Four columns carry the overhead gantry of a printing machine; that makes 160 a year. I'd like one piece for all four places.

Datum is the centre of the foot, y to the machine's back, z up. The foot stands on a steel deck. A 40 mm wide rail runs fore and aft over the top at z = 609, and two M8 bolts come down through it at y = ±22.

On the face toward the machine's middle: a corner bracket, M6 at y = 20, z = 30; and a cable duct, M5 at y = -18, z = 184, 244 and 564. On the outer face: clear panes, M5 at y = 25, z = 54, 304 and 400. Left and right columns face opposite ways. The space is 40 wide in x and 90 in y.

Each column takes up to 800 N upwards while the machine prints. In normal running the top is pushed 90 N fore and aft and 25 N sideways.

The gantry's accuracy hangs on how little these columns sway, mostly fore and aft. Taken as held at the foot only, a solid 40 x 80 bar with its 80 along y moves 0.06 mm at 90 N. A 40 mm square would move eight times as much, nearly 0.5. Sideways, 25 N on the 40 mm depth also gives about 0.06.

These figures are the bar's own bending, with one end clamped. Fore and aft the foot isn't: one M6 bracket is no clamp for 90 N x 0.609 m = 55 Nm. The rail's two M8 bolts have to hold the top square instead, with about 1250 N each way over their 44 mm, which they bear easily. The bar bends just as much that way, but the rail's flexing comes on top, so the gantry will sway more than 0.06. Measure it at 90 N a column on the first machine, before any accuracy is promised.

Solid bar also gives the screws something to bite in. I use 6061 flat bar of that section, saw it to 609 and tap it; no other face needs cutting. The two M8 threads in the top are 22 deep, nearly three diameters, for the upward pull.

To make one piece serve left and right, every side thread is repeated on both broad faces: one M6, three M5 for panes and three M5 for the duct. They are 12 and 11 deep, so opposite holes don't meet in the 40 mm.

The part in build123d (millimetres):

```python
"""Column."""

from build123d import *

RIGHT, BACK, UP = Vector(1, 0, 0), Vector(0, 1, 0), Vector(0, 0, 1)
SIDES = (-1, 1)
PITCH = {3: 0.5, 4: 0.7, 5: 0.8, 6: 1, 8: 1.25, 10: 1.5, 12: 1.75, 16: 2}
BAR = 40
HALF = BAR / 2
DEPTH = 930
DECK_Z = 870
UPPER_Z = 1485
COLUMN, COLUMN_YS, COLUMN_BOLT = 80, (375, 750), 22
DECK_T = 6
DECK_TOP = DECK_Z + DECK_T
GUSSET_HOLE = 30
GUSSET_Y = 20
SIDE_PANE_HOLES = [(HALF, 1276), (COLUMN_YS[1] + 25, 1276), (DEPTH - HALF, 1276), (40, UPPER_Z + HALF), (430, UPPER_Z + HALF), (850, UPPER_Z + HALF)]
CORNER_PANE_HOLES = [(y, z) for y in (COLUMN_YS[1] + 25, DEPTH - HALF) for z in (930, 1180)]
DUCT_Y = -18
DUCT_SCREWS = (1060, 1120, 1440)


def pose(point, way=UP, across=None):
    """The place at a point whose z looks along way, and whose x lies along across."""
    way = Vector(way)
    return Plane(Vector(point), across or (BACK if abs(way.X) > 0.9 else RIGHT), way).location


def block(x, y, z, mode=Mode.ADD):
    """A box between three pairs of coordinates."""
    with Locations(tuple(min(span) for span in (x, y, z))):
        Box(*(abs(b - a) for a, b in (x, y, z)), align=Align.MIN, mode=mode)


def drill(points, way, d, depth):
    """Holes in the face that looks along way."""
    with Locations(*(pose(p, way) for p in points)):
        Cylinder(d / 2, depth, align=(Align.CENTER, Align.CENTER, Align.MAX), mode=Mode.SUBTRACT)


def tap(points, way, m, depth):
    """Blind threads, drilled three pitches deeper."""
    drill(points, way, m, depth)
    drill(points, way, round(m - PITCH[m] + 0.01, 1), depth + 3 * PITCH[m])


def about(middle, size):
    return middle - size / 2, middle + size / 2


height = UPPER_Z - DECK_TOP
with BuildPart() as column:
    block(about(0, BAR), about(0, COLUMN), (0, height))
    tap([(0, a * COLUMN_BOLT, height) for a in SIDES], UP, 8, 22)
    for side in SIDES:
        tap([(side * HALF, GUSSET_Y, GUSSET_HOLE)], RIGHT * side, 6, 12)
        panes = [(y - COLUMN_YS[1], z) for y, z in SIDE_PANE_HOLES + CORNER_PANE_HOLES if abs(y - COLUMN_YS[1]) < COLUMN / 2]
        tap([(side * HALF, y, z - DECK_TOP) for y, z in panes + [(DUCT_Y, z) for z in DUCT_SCREWS]], RIGHT * side, 5, 11)

result = column.part
```
